Design the upper housing half of a plug-in 400G optical module, 100,000 a year, case 0 to 70 °C. In mm, x runs from the cage's stop face toward the contacts, z up from the nose's underside. The body is 18.35 wide, tops out at z 10.1 under a riding heat sink and ends at x 10.1; the nose, x -48.5 to -83.5, may reach z 13.5. Cage flaps pull 90 N at x -29.6; a stop 10.6 wide and 1.2 deep meets the top at x 0. The QSFP-DD standard also has a key slot in the top, at y -8.45 to -6.5, from x -17.6 to the stop's recess. The lower half meets it at z 2.6, and at 3.5 behind x -29.6, with M1.6 screws at (-68.7, ±7.2), (-37, ±7.35) and (-4.7, ±7.35). Its tongue rises inside the seam to z 3.85 and carries the board; the shielding gasket's bead round the tongue, 0.5 wide and 0.75 high, needs a squeeze of 0.25. Inside are a board 0.9 to 1.1 thick on z 3.85, a 7 W chip at x -19.8 that needs a face at z 7.9, and a port 13.1 wide about z 6.75. A 0.4 release strip slides 1.8 along both flanks against springs 1.8 across, 7.3 long, at y ±7.6, z 5.4.

The part must carry heat, latch load and threads through thin walls. Zinc die casting does that at this volume: it fills fins of 0.6 between the nose's 11 grooves and takes tapped M1.6 holes. A slide on each flank forms the strip's channels. The top is skimmed for the sink, then the shell is plated with copper and nickel.

The roof is 0.9 thick over the board and 2.2 over the chip, where a pedestal comes down to z 7.9. The board's seat ends at z 5.05, 1.2 above its underside, so the thickest board keeps 0.1.

Each latch shoulder stands at x -29.6, with a 0.35 run-out for a flap lifted a little short. If a flap bears only above the strip's tip, 45 N on 1.8 x 0.775 gives 32 MPa. The spring pockets open to the seam, so springs go in from below. A recess 1.4 deep takes the cage's stop. The walls have 1 degree of draft inside.

The part in build123d (millimetres):

```python
"""Upper shell."""

from functools import cache
from math import radians, tan
from build123d import *

WIDTH, HEIGHT, BELLY = 18.35, 8.5, 1.6
HALF, TOP = WIDTH / 2, BELLY + HEIGHT
TIP = 10.1
WALL_END = -3.1
SHOULDER = -29.6
RUN_OUT = (0.6, 0.35)  # on the shoulders' edges, for a flap that is lifted a little short
RECESS_Z, RECESS_Y = 8.7, 5.3
KEY_X, KEY_Y, ROOF_WINDOWS = -17.6, (-8.45, -6.5), [(-7.5, -4.5), (5.9, 8.4)]
SEAM, REAR_SEAM, SEAM_STEP, DRAFT = 2.6, 3.5, SHOULDER, 1
FRONT, STEP, RAMP_TOP, RAMP_FOOT = -83.5, -76.3, -54.7, -48.5
NOSE_TOP, FRONT_HALF = 13.4, 7.4
GROOVES, GROOVE_PITCH, GROOVE = 11, 1.6, 1.0  # fins 0.6 thick so that the zinc fills them
TOP_GROOVE_Z = 11.6
NOSE_ROOF = 10.9
ROOF = 9.2
PEDESTAL = 7.9
PORT_HALF, FLANGE_HALF, BAY_HALF, FIBRE_GATE = 6.55, 6.9, 5.6, 2.3
LEDGE, PLAY = 0.65, 0.15
BEAD_REBATE = (0.75, 0.5)
BOSS = 1.35
THREAD = 1.6
PITCH = 0.35
SINK = 0.1
NOSE_SCREW, BODY_SCREW = 6, 5
NOSE_SCREWS = [(-68.7, side * 7.2, SINK) for side in (-1, 1)]
BODY_SCREWS = [(x, side * 7.35, BELLY + SINK) for x in (-37, -4.7) for side in (-1, 1)]
SCREWS = [(at, NOSE_SCREW) for at in NOSE_SCREWS] + [(at, BODY_SCREW) for at in BODY_SCREWS]
TAP_PAST, DRILL_PAST = 0.6, 1.15  # beyond the screw's tip
SHEET = 0.4
STROKE = 1.8
LEG_Y, ARM_Y, DIP_Y = 8.2, 8.95, 7.85  # middle of the sheet
ARM_Z = (2.7, 8.9)
LATCH_Z = (4.6, 7.05)
TAB_Z = (4.5, 6.3)
WINDOW_X, TAB_X, TAB_END = (-60.9, -56.9), -59.9, 6.8
ARM_PATH = [(FRONT, LEG_Y), (-70.9, LEG_Y), (-69.6, ARM_Y), (SHOULDER - 5.5, ARM_Y), (SHOULDER - 1.8, DIP_Y),
            (SHOULDER + 0.05, DIP_Y), (SHOULDER + 1.85, 9.12), (SHOULDER + 2.5, 8.45)]  # the tip rises at 35 degrees and curls back in
SPRING_FITTED = 7.3
SPRING_X = TAB_X - SHEET / 2 - SPRING_FITTED
CARD_Z = BELLY + 2.25
CARD_FRONT, CARD_HALF, WAIST_HALF, WAIST_X, NOTCH_X = -56, 7.8, 5.9, (-39.3, -26.4), -6.5
BEAD_END = NOTCH_X - 0.4
CARD_SEAT = 1.2  # from the tongue to the upper shell's ledges: clears the thickest card, 1.1
PORT_Z = 6.75
FERRULE_X = -73
MT = (8, 6.4, 2.5)
FLANGE_X, FLANGE, KEEPER, CLIP = FERRULE_X + 0.2, 1.2, 0.3, 1.5
KEEPER_X = FERRULE_X + MT[0]
BULKHEAD_X = KEEPER_X + KEEPER + CLIP
GATE_X = BULKHEAD_X + 1.2


def span(x0, x1, y0, y1, radius=0, mode=Mode.ADD):
    """A rectangle between these edges, in the open sketch."""
    with Locations(((x0 + x1) / 2, (y0 + y1) / 2)):
        if radius:
            RectangleRounded(abs(x1 - x0), abs(y1 - y0), radius, mode=mode)
        else:
            Rectangle(abs(x1 - x0), abs(y1 - y0), mode=mode)


def symmetric(half):
    """A closed outline from its +y half."""
    return [*half, *[(x, -y) for x, y in reversed(half)]]


def drafted(sketch, depth, angle=DRAFT):
    """Prisms from a sketch's faces that narrow toward their far end."""
    prisms = []
    for face in sketch.faces():
        way = face.normal_at() * (1 if depth > 0 else -1)
        prism = Solid.extrude(face, way * abs(depth))
        walls = [f for f in prism.faces() if abs(f.normal_at().dot(way)) < 0.5]
        prisms.append(prism.draft(walls, Plane(face.center(), z_dir=way), angle))
    return prisms


def card_edge(grow, end):
    """Half the board's outline inside the shells, grown outward, as far as x = end."""
    wide, narrow = CARD_HALF + grow, WAIST_HALF + grow
    return [(CARD_FRONT - grow, wide), (WAIST_X[0] + grow, wide), (WAIST_X[0] + grow, narrow), (WAIST_X[1] - grow, narrow),
            (WAIST_X[1] - grow, wide), (NOTCH_X + grow, wide), (NOTCH_X + grow, narrow), (end, narrow)]


def tongue_edge(grow):
    """Half the outline of the lower shell's tongue, which laps the seam from the bulkhead back and carries the board."""
    bay = BAY_HALF - PLAY + grow
    return [(GATE_X + PLAY - grow, bay), (CARD_FRONT - grow, bay), *card_edge(grow, WALL_END)]


def tongue_plan(grow=0):
    with BuildSketch() as plan:
        Polygon(*symmetric(tongue_edge(grow)))
        fillet(plan.vertices().filter_by_position(Axis.X, FRONT, WALL_END - 1), 0.4)
    return plan.sketch


def bosses(grow=0):
    """The metal round the two middle screws, grown outward."""
    with BuildSketch() as plan, Locations(*[(x, y) for x, y, _ in BODY_SCREWS[:2]]):
        Circle(BOSS + grow)
    return plan.sketch


def seam_run(plan, x0, x1, z):
    """A plan between these x, laid on the seam at this height."""
    with BuildSketch(Plane.XY.offset(z), mode=Mode.PRIVATE) as run:
        add(plan)
        span(x0, x1, -HALF, HALF, mode=Mode.INTERSECT)
    return run.sketch


def room_plan(lap=0):
    """The room between the shells at the seam: port, flange groove, ferrule bay, fibre gate and board room.
    With a lap it is the lower shell's, whose tongue stands so far inside the upper one's walls."""
    groove = (FLANGE_X - PLAY, FLANGE_X + FLANGE + PLAY + 0.2)
    bulkhead = BULKHEAD_X + (PORT_Z - SEAM) * tan(radians(DRAFT))
    with BuildSketch() as plan:
        Polygon(*symmetric([(FRONT - 2, PORT_HALF), (groove[0], PORT_HALF), (groove[0], FLANGE_HALF + 0.25), (groove[1], FLANGE_HALF + 0.25),
                            (groove[1], BAY_HALF), (bulkhead, BAY_HALF)]))
        Polygon(*symmetric([(GATE_X + lap, BAY_HALF - lap), (CARD_FRONT + LEDGE, BAY_HALF - lap), *card_edge(-LEDGE, WALL_END - 1)]))
        if not lap:
            span(bulkhead, GATE_X, -FIBRE_GATE, FIBRE_GATE)
        fillet(plan.vertices().filter_by_position(Axis.X, GATE_X + 1, 0), 0.5)
    return plan.sketch


def shell_plan():
    return symmetric([(FRONT, FRONT_HALF), (STEP, FRONT_HALF), (STEP, HALF), (TIP, HALF)])


def groove_rows():
    return [(k - GROOVES // 2) * GROOVE_PITCH for k in range(GROOVES)]


@cache
def latch_recess():
    """What the +y flank of the upper shell gives up to the slider's arm and its spring."""
    leg, arm, dip = (y - SHEET / 2 - 0.1 for y in (LEG_Y, ARM_Y, DIP_Y))
    with BuildPart() as recess:
        with BuildSketch(Plane.XY.offset(SEAM)) as channel:  # its ramp clears the arm's dip with the slider pulled
            Polygon((STEP, HALF), (STEP, leg), (ARM_PATH[1][0] + 0.2, leg), (ARM_PATH[2][0] + 0.2, arm), (ARM_PATH[3][0] - STROKE, arm),
                    (ARM_PATH[4][0] - STROKE, dip), (SHOULDER, dip), (SHOULDER, HALF - RUN_OUT[1]), (SHOULDER + RUN_OUT[0], HALF))
            fillet(channel.vertices().sort_by_distance((ARM_PATH[3][0] - STROKE, arm))[0], 3)
        extrude(amount=ARM_Z[1] + 0.1 - SEAM)
        with BuildSketch(Plane.XY.offset(LATCH_Z[0] - 0.15)):
            end = ARM_PATH[-1][0] + 0.3
            Polygon((SHOULDER - 1, dip), (SHOULDER + 1, dip), (end, ARM_PATH[-1][1] - 0.25), (end, HALF), (SHOULDER - 1, HALF))
        extrude(amount=LATCH_Z[1] - LATCH_Z[0] + 0.3)
        with BuildSketch(Plane.XZ.offset(-HALF)) as pocket:  # for the spring; open to the seam, where spring and tab go in
            span(SPRING_X, WINDOW_X[1] - 1, SEAM, TAB_Z[1] + 0.1)
            fillet(pocket.vertices().group_by(Axis.Y)[-1], 0.2)
        extrude(amount=HALF - TAB_END + 0.2)
    return recess.part


@cache
def upper_casting():
    under_bridge = NOSE_TOP - SHEET - 0.2
    with BuildPart() as shell:
        with BuildSketch(Plane.XZ):
            Polygon((FRONT, SEAM), (FRONT, under_bridge), (STEP, under_bridge), (STEP, NOSE_TOP), (RAMP_TOP, NOSE_TOP), (RAMP_FOOT, TOP),
                    (TIP, TOP), (TIP, 7.85), (4.5, 7.85), (3.4, 7.4), (WALL_END, 7.4), (WALL_END, REAR_SEAM), (SEAM_STEP, REAR_SEAM), (SEAM_STEP, SEAM))
        extrude(amount=HALF, both=True)
        with BuildSketch():
            Polygon(*shell_plan())
        extrude(amount=NOSE_TOP, mode=Mode.INTERSECT)
        chamfer(shell.edges().filter_by(Axis.Z).group_by(Axis.X)[-1].sort_by(Axis.Y)[-1], 0.9, 2.5, reference=shell.faces().sort_by(Axis.X)[-1])
        with BuildSketch(Plane.XY.offset(REAR_SEAM)):  # lead-ins at the side walls' ends
            Polygon((WALL_END - 1, HALF), (WALL_END, HALF - 0.55), (WALL_END, HALF))
            mirror(about=Plane.XZ)
        extrude(amount=7.4 - REAR_SEAM, mode=Mode.SUBTRACT)

        with BuildSketch(Plane.XY.offset(NOSE_TOP), mode=Mode.PRIVATE) as grooves:
            for y in groove_rows():
                span(FRONT - 1 if abs(y) < FRONT_HALF else STEP + 0.8, RAMP_FOOT, y - GROOVE / 2, y + GROOVE / 2)
            for side in (-1, 1):
                span(FRONT - 1, STEP, side * (FRONT_HALF - 0.65), side * FRONT_HALF, mode=Mode.SUBTRACT)
        add(drafted(grooves.sketch, TOP_GROOVE_Z - NOSE_TOP, 2), mode=Mode.SUBTRACT)

        with BuildSketch(Plane.XY.offset(TOP)):
            span(0, TIP + 1, KEY_Y[0], RECESS_Y)
            span(KEY_X, 1, *KEY_Y, 0.4)
        extrude(amount=RECESS_Z - TOP, mode=Mode.SUBTRACT)
        with BuildSketch(Plane.XZ.offset(-RECESS_Y)):  # lead-in for the cage's stop
            Polygon((TIP - 2.6, RECESS_Z), (TIP, RECESS_Z), (TIP, RECESS_Z - 0.2))
        extrude(amount=RECESS_Y - KEY_Y[0], mode=Mode.SUBTRACT)
        with BuildSketch(Plane.XY.offset(TOP)):
            span(-0.4, 1.4, -HALF, KEY_Y[0])
        extrude(amount=-0.6, mode=Mode.SUBTRACT)
        with BuildSketch(Plane.XY.offset(TOP)):
            for window in ROOF_WINDOWS:
                span(0, 2, *window, 0.3)
        extrude(amount=-3, mode=Mode.SUBTRACT)

        with BuildPart(mode=Mode.SUBTRACT) as room:  # the room, with a pedestal over the DSP
            add(drafted(Pos(Z=SEAM) * room_plan(), NOSE_ROOF - SEAM))
            with BuildSketch(Plane.XZ):
                Polygon((RAMP_FOOT - 3.5, NOSE_ROOF), (RAMP_FOOT - 2, ROOF), (WAIST_X[1] - 1, ROOF), (WAIST_X[1] + 0.5, PEDESTAL), (0, PEDESTAL), (0, NOSE_ROOF))
                span(BULKHEAD_X + 0.2, BULKHEAD_X + 1.1, PORT_Z + 0.7, NOSE_ROOF)
            extrude(amount=HALF, both=True, mode=Mode.SUBTRACT)
            over_board = room.edges().filter_by_position(Axis.X, BULKHEAD_X + 1.3, WALL_END - 1.1)
            fillet(over_board.filter_by_position(Axis.Z, PEDESTAL - 0.1, NOSE_TOP), 0.3)
        with BuildSketch(Plane.XY.offset(SEAM), mode=Mode.PRIVATE) as seat:  # takes the thickest board
            Polygon(*symmetric([*tongue_edge(PLAY)[:2], *card_edge(PLAY, WALL_END - 0.5), (WALL_END + 1.5, WAIST_HALF + PLAY + 2)]))
            fillet(seat.vertices(), 0.4)
        add(drafted(seat.sketch, CARD_Z + CARD_SEAT - SEAM), mode=Mode.SUBTRACT)
        with BuildSketch(mode=Mode.PRIVATE) as rebate:  # for the gasket's bead; it runs right through the thin walls
            add(tongue_plan(BEAD_REBATE[0]) - bosses())
            span(BULKHEAD_X, CARD_FRONT, -TAB_END, TAB_END)
            span(CARD_FRONT - BEAD_REBATE[0], WAIST_X[0] + BEAD_REBATE[0], -HALF, HALF)
        for run in ((FRONT, SEAM_STEP, SEAM), (SEAM_STEP, BEAD_END + PLAY, REAR_SEAM)):
            extrude(seam_run(rebate.sketch, *run), amount=BEAD_REBATE[1], dir=(0, 0, 1), mode=Mode.SUBTRACT)
        add([latch_recess(), latch_recess().mirror(Plane.XZ)], mode=Mode.SUBTRACT)
    return shell.part


with BuildPart() as shell:
    add(upper_casting())
    for (x, y, z), length in SCREWS:
        with Locations((x, y, z + length)):
            Cylinder(THREAD / 2, 2 * TAP_PAST, mode=Mode.SUBTRACT)
            Cylinder(THREAD / 2, length, align=(Align.CENTER, Align.CENTER, Align.MAX), mode=Mode.SUBTRACT)
            Cylinder((THREAD - PITCH) / 2, 2 * DRILL_PAST, mode=Mode.SUBTRACT)

result = shell.part
```
